- Job: turn on a stainless Tr10x3 spindle and move it lengthwise.
- Seat: a steel pocket, 14.6 mm bore and 24 mm deep, with a 10.6 mm hole in its floor.
- Drive: two opposite slots at the pocket's open end, 4 mm wide and 5 mm deep, through a wall that ends at 18.5 mm diameter.
- A flat steel cap, also with a 10.6 mm hole, closes the open end.
- Thrust: 400 N both ways at 30% duty, 800 N at peak, with 0.93 Nm of thread torque at peak.
- Speed: up to 800 rpm, greased.
- The spindle is screwed in from the front after everything is closed.
- Yearly need: 5,000.

Acetal slides well on a rolled stainless thread. The outside is moulded with its lugs and a plain hole, then drilled and tapped right through, which avoids an unscrewing core in the mould.

- Length is 23.8 mm, 0.2 mm under the pocket's depth. After the countersinks about seven turns bear, so 400 N gives about 1.5 MPa on the flanks. At 0.36 m/s that needs the grease.
- The body tapers from 14.4 to 14.0 mm with 0.5° of draft.
- Two lugs, 3.8 mm wide and 4.5 mm long, reach 17.8 mm across and stay inside the sleeve. At peak each takes 0.93 Nm / (2 × 8.1 mm) = 57 N on about 7 mm², or 8 MPa.
- A 10.6 mm countersink at each end leads the spindle in.

The model, in OpenSCAD:

```openscad
// Nut.

$fn = 96;

SPINDLE_D = 10;
SPINDLE_ROOT = 6.5;
NUT_D = 14.6;
NUT_L = 24;
NUT_DRAFT = 0.5;
NUT_PLAY = 0.2;
NUT_MOUTH_D = 10.6;
LUG_W = 3.8;
LUG_L = 5;
LUG_D = 17.8;
eps = 0.01;

// A rectangle drawn down from z = 0 with draft.
module drafted(size, height, angle) {
    inset = 2 * height * tan(angle);
    mirror([0, 0, 1])
        linear_extrude(height, scale = [1 - inset / size.x, 1 - inset / size.y])
            square(size, center = true);
}

// The countersink that leads the spindle into the nut.
module nut_mouth() {
    depth = (NUT_MOUTH_D - SPINDLE_ROOT) / 2;
    translate([0, 0, -eps])
        cylinder(h = depth + eps, r1 = NUT_MOUTH_D / 2 + eps, r2 = SPINDLE_ROOT / 2);
}

// The nut's outside as moulded, z = 0 at its small end; two lugs take the torque.
module nut_blank() {
    top = NUT_L - NUT_PLAY;
    large = NUT_D - NUT_PLAY;
    difference() {
        union() {
            cylinder(h = top, d1 = large - 2 * top * tan(NUT_DRAFT), d2 = large);
            translate([0, 0, top])
                drafted([LUG_D, LUG_W], LUG_L - 0.5, NUT_DRAFT);
        }
        nut_mouth();
        translate([0, 0, top])
            mirror([0, 0, 1])
                nut_mouth();
    }
}

difference() {
    nut_blank();
    // tapped Tr10x3, drawn at the major diameter
    translate([0, 0, -eps])
        cylinder(h = NUT_L + 2 * eps, d = SPINDLE_D);
}
```
